Adapter between a servo motor and a hollow leg in which its belt runs. z = 0 is the leg's face, the motor is behind the plate, and x points away from the driven wheel.

- Motor: 115 mm square flange, 95 mm pilot 3 mm high, four M8 screws on a 130 mm circle at 45°.
- The pulley's 32 mm hub passes through the plate.
- The leg has a 68 mm window. Four M8 screws come through its slots at (±30, ±51) and reach 10 mm beyond its face.
- Motor and plate slide 2 mm either way along x to tension the belt, drawn by an M6 screw along x, 7 mm behind the leg's face.
- At peak torque the belt pulls with 1.1 kN on top of its tension.
- The joint must keep slurry out at every position; 2.5 mm O-ring cord is in stock.
- The motor sits in a carrier 142 mm wide.
- Four a year.

The plate must slide, seal and centre the motor at once. I laser cut it from 16 mm S235, 116 x 120 mm, which covers the motor's flange. Then I mill the seat and the groove.

The seal comes first. The O-ring lies on a radius of 41.25 mm, in a groove 3 mm wide and 2 mm deep, which squeezes the cord by a fifth. The window's edge is at 34 mm, so with 2 mm of slide the ring still lies wholly on the leg's face.

On the back a 95.05 mm seat, 3.5 mm deep, centres the motor. Groove and seat overlap in plan, and 16 mm of thickness leaves 10.5 mm between them. The M6 draw thread enters the edge in that space, 14 mm deep.

All eight M8 holes are threaded through the plate: four for the motor, four for the screws from the leg. They lie outside the O-ring. On the motor's side the pilot alone wouldn't keep slurry out, as its 0.05 mm of play lets water and fine grit through to the belt. So before the motor is screwed on, its flange gets an unbroken 2 mm bead of flange sealant round the pilot, on clean, bare metal, in the 7 mm between the seat and the nearest screw holes. Motor and plate slide as one, so the bead seals at every position. It is laid afresh whenever the motor has been off. A 40 mm bore clears the pulley's hub by 4 mm.

The part in build123d (millimetres):

```python
"""Motor plate. z = 0 lies on the leg; the motor's pilot sits in the other face."""

import math
from build123d import *

SERVO_PILOT = 95
SERVO_PCD = 130
SERVO_RECESS = (SERVO_PILOT + 0.05, 3.5)
G14, G12, G34 = 13.157, 20.955, 26.441  # ISO 228 pipe threads G1/4, G1/2 and G3/4
CORD_GROOVE = 3
CORD_DEEP = 2
MOTOR_RING_R = 41.25
TENSION_AT = -7
MOTOR_PLATE, MOTOR_PLATE_BOLTS, MOTOR_PLATE_BORE = (116, 120, 16), (60, 102), 40
DRAW_THREAD = 14
PITCH = {3: 0.5, 4: 0.7, 5: 0.8, 6: 1, 8: 1.25, 10: 1.5, 12: 1.75, 16: 2, 18: 1, 20: 2.5, G14: 1.337, G12: 1.814, G34: 1.814}
HIGH = (Align.CENTER, Align.CENTER, Align.MAX)


def polar(radius, angle):
    return radius * math.cos(math.radians(angle)), radius * math.sin(math.radians(angle))


def circle_of(pcd, count, start=0, centre=(0, 0)):
    return [tuple(c + v for c, v in zip(centre, polar(pcd / 2, start + 360 * k / count))) for k in range(count)]


def corners(dx, dy, centre=(0, 0)):
    return [(centre[0] + i * dx / 2, centre[1] + j * dy / 2) for i in (-1, 1) for j in (-1, 1)]


def upper(z):
    """A face that looks up, at height z."""
    return Pos(0, 0, z)


def facing(origin, normal, x_dir=None):
    return Location(Plane(origin=origin, z_dir=normal, x_dir=x_dir))


def on(face, points):
    """Places on a face: given as a height (looking up) or as a location."""
    face = upper(face) if isinstance(face, (int, float)) else face
    return [face * Pos(x, y) for x, y in points]


def under(z, points):
    """Places on a face that looks down."""
    return [Pos(x, y, z) * Rot(180, 0, 0) for x, y in points]


def drill(places, d, depth, point=False):
    with Locations(*places):
        Cylinder(d / 2, depth, align=HIGH, mode=Mode.SUBTRACT)
        if point:
            with Locations((0, 0, -depth)):
                Cone(0, d / 2, 0.3 * d, align=HIGH, mode=Mode.SUBTRACT)


def core_drill(d):
    return round((d - PITCH[d]) * 10 + 0.01) / 10


def tap_blind(places, d, depth):
    drill(places, d, depth)
    drill(places, core_drill(d), depth + 3 * PITCH[d], point=True)


def seat(places, d, depth, lead=1):
    """A bored seat with its lead-in chamfer."""
    drill(places, d, depth)
    with Locations(*places):
        Cone(d / 2, d / 2 + lead, lead, align=HIGH, mode=Mode.SUBTRACT)


SERVO_HOLES = circle_of(SERVO_PCD, 4, 45)
DRAW_FACE = [facing((MOTOR_PLATE[0] / 2, 0, TENSION_AT), (1, 0, 0))]


def ring_groove(radius):
    """The floor of the groove for a flange's O-ring, in the face z = 0."""
    with BuildSketch(Plane.XY.offset(-CORD_DEEP)) as groove:
        Circle(radius + CORD_GROOVE / 2)
        Circle(radius - CORD_GROOVE / 2, mode=Mode.SUBTRACT)
    return groove.sketch


dx, dy, t = MOTOR_PLATE
with BuildPart() as plate:
    with BuildSketch():
        RectangleRounded(dx, dy, 3)
    extrude(amount=-t)
    drill(on(0, [(0, 0)]), MOTOR_PLATE_BORE, t)
    seat(under(-t, [(0, 0)]), *SERVO_RECESS, 0.5)  # a bead of flange sealant goes round it, inside the screw holes
    extrude(ring_groove(MOTOR_RING_R), CORD_DEEP, dir=(0, 0, 1), mode=Mode.SUBTRACT)
    drill(on(0, SERVO_HOLES + corners(*MOTOR_PLATE_BOLTS)), 8, t)
    tap_blind(DRAW_FACE, 6, DRAW_THREAD)

result = plate.part
```
